Wires cross a robot joint through this part, which turns with the joint's output. Positions are from the output face, negative into the joint.
- Output flange and clamp disc: 9.05 mm bores from +3 to −22 mm, bonded.
- A rubber V-ring sits on it from −39 to −42 mm and needs a smooth surface.
- Motor shaft round it: 10.5 mm bore from −42 to −103.5 mm, at up to 3,000 rpm.
- Bush in that shaft's end, −97.5 to −103.5 mm: 9.02 mm bore once pressed in. It runs dry and wants 0.08 mm of play.
- Encoder ring: 9.02 mm bore, from −103.8 mm to this part's rear end at −108.1 mm. It is pushed on from behind, stops on the end and is held by a set screw.
- Three wires up to 2.1 mm thick, fitted with M3 lugs and small plugs, are threaded through.
- Twenty a year.

The part must be thin, smooth and hard enough for a bush at 3,000 rpm, with as wide a bore as possible for the lugs. Drawn 304 tube, 9.5 mm outside with a 1.2 mm wall, has its 7.1 mm bore ready made. It is sawn to 111.1 mm and ground to 9 mm outside, which leaves a 0.95 mm wall and 0.75 mm of air to the motor shaft.

Under the bush the outside is ground down to 8.94 mm, which gives the 0.08 mm of play. This journal runs from −96.5 to −104.3 mm, a little past the bush at both ends. Behind it the full 9 mm returns, so the encoder ring sits closely and its set screw bites on a full section. Outside and journal are ground in one holding, so ring and bush share an axis. The rear edge tapers to 8.6 mm to lead the ring on.

A sharp edge at either end of the bore can cut the wires' insulation as they are threaded through and as they twist with the joint. Both inner edges therefore have a smooth 0.3 mm radius; at the rear that still leaves a face 0.45 mm wide for the encoder ring to stop on.

CAD program (OpenSCAD, mm):

```openscad
// Large cable tube.

$fn = 96;

FLANGE_THICK = 7;
PILOT_HIGH = 3;
TUBE_D = 9;
TUBE_STOCK = 9.5;
TUBE_WALL = 1.2;
TUBE_BORE = TUBE_STOCK - 2 * TUBE_WALL;
REAR_WALL = 7;
BRAKE_THICK = 11;
OUTPUT_RING_END = -9.6;
RING_LIP = 0.5;
BORE_ROUND = 0.3;  // radius of the bore's edges, which spares the wires' insulation
// the ground tube runs with 0.08 of play in its bush once that is pressed in; the journal's ends, from the brake's back
TUBE_JOURNAL = 8.94;
JOURNAL_ENDS = [2.5, -5.3];

// The large joint's sizes, with the places along its axis that follow from its parts.
race_wide = 10;
spline_wide = 7.5;
cup_long = 21.5;
stack = 14;
winding = 4.5;

race_back = -FLANGE_THICK - race_wide;
cup_face = race_back - 3.5;
spline_seat = cup_face - cup_long;
spline_back = spline_seat - spline_wide;
stack_front = spline_back - 7.5 - winding;
stack_back = stack_front - stack;
wall = stack_back - winding - 1;
rear = wall - REAR_WALL;
brake_back = rear - BRAKE_THICK;

end = brake_back + OUTPUT_RING_END + RING_LIP;
front = brake_back + JOURNAL_ENDS[0];
back = brake_back + JOURNAL_ENDS[1];

// The cable tube's ground outline (diameter, z): h6 for flange, V-ring and encoder ring, the journal, and a lead-in.
tube_outside = [
    [TUBE_D, PILOT_HIGH],
    [TUBE_D, front + 0.3],
    [TUBE_JOURNAL, front],
    [TUBE_JOURNAL, back],
    [TUBE_D, back - 0.3],
    [TUBE_D, end + 0.6],
    [TUBE_D - 0.4, end]
];

// Points of a quarter round at the bore, clockwise from the angle start.
function bore_round(z, start, steps = 16) = [
    for (k = [0 : steps])
        let (a = start - 90 * k / steps)
        [TUBE_BORE / 2 + BORE_ROUND + BORE_ROUND * cos(a), z + BORE_ROUND * sin(a)]
];

module tube() {
    rotate_extrude()
        polygon(concat(
            [for (p = tube_outside) [p[0] / 2, p[1]]],
            bore_round(end + BORE_ROUND, 270),
            bore_round(PILOT_HIGH - BORE_ROUND, 180)
        ));
}

tube();
```
